The outer end of a spray tube needs closing for good. The tube is stainless 316, 16 mm outside and 14.4 mm inside, and carries crop chemicals at up to 6 bar. It is the wing of a drone's boom, so its end gets knocked by stalks and handled every day.

Measured from the tube's end, the last nozzle is fed through a 4 mm hole centred 11 mm in. That hole has to stay open. The nozzle's clamp begins 1 mm from the end, so don't build over the tube's outside. No heat, please: the tube is painted before this goes in. 400 a year.

Pressure pushes the plug out with 0.6 MPa × 163 mm² = 98 N. That is little enough for adhesive, which also meets the wish for no heat.

I turn the plug from 316 bar, the tube's own grade, so the liquid finds no weaker metal at the end. The spigot is 14.2 mm across, leaving 0.1 mm all round for the bond, and it has a 0.5 mm chamfer to start it in the bore.

It is 8 mm long. The edge of the nozzle's hole lies 9 mm from the tube's end, so 1 mm stays free. The bond covers about 335 mm² and carries 0.3 MPa.

The head is 3 mm thick and 16 mm across, flush with the tube. It stops the plug at the right depth, covers the tube's cut edge, and leaves nothing sticking out for a stalk to catch. Left square, its outer rim would be a sharp steel edge that can cut a hand, and this end is handled every day. So the rim has a 0.5 mm chamfer.

The model, in build123d:

```python
"""Wing plug."""

from build123d import *

BOND = 0.1
WING_D = 16
WING_WALL = 0.8
WING_PLUG = (8, 3)
UP = (0, 0, 1)


def outline(corners, plane=Plane.XY):
    """A sketch of straight lines; a third number rounds that corner."""
    if sum(a[0] * b[1] - a[1] * b[0] for a, b in zip(corners, corners[1:] + corners[:1])) < 0:
        corners = corners[::-1]
    with BuildSketch(plane) as sketch:
        with BuildLine():
            Polyline(*[c[:2] for c in corners], close=True)
        make_face()
        for x, y, *radius in corners:
            if radius:
                fillet(sketch.vertices().sort_by_distance((x, y, 0))[0], radius[0])
    return sketch.sketch


def turned(profile, at=(0, 0, 0), way=UP, mode=Mode.ADD):
    """Revolves (radius, height) corners about the line through at."""
    across = Plane(at, z_dir=way).x_dir
    revolve(outline(profile, Plane(at, x_dir=across, z_dir=across.cross(Vector(way)))), Axis(at, way), mode=mode)


def wing_plug_profile():
    """From the spigot's end; z = 0 is the tube's end."""
    (length, head), spigot, r = WING_PLUG, WING_D / 2 - WING_WALL - BOND, WING_D / 2
    return [(spigot - 0.5, -length), (spigot, 0.5 - length), (spigot, 0), (r, 0), (r, head - 0.5), (r - 0.5, head)]  # the rim is chamfered, so that it cuts no hand


profile = wing_plug_profile()
with BuildPart() as plug:
    turned([(0, profile[0][1]), *profile, (0, profile[-1][1])])

result = plug.part
```
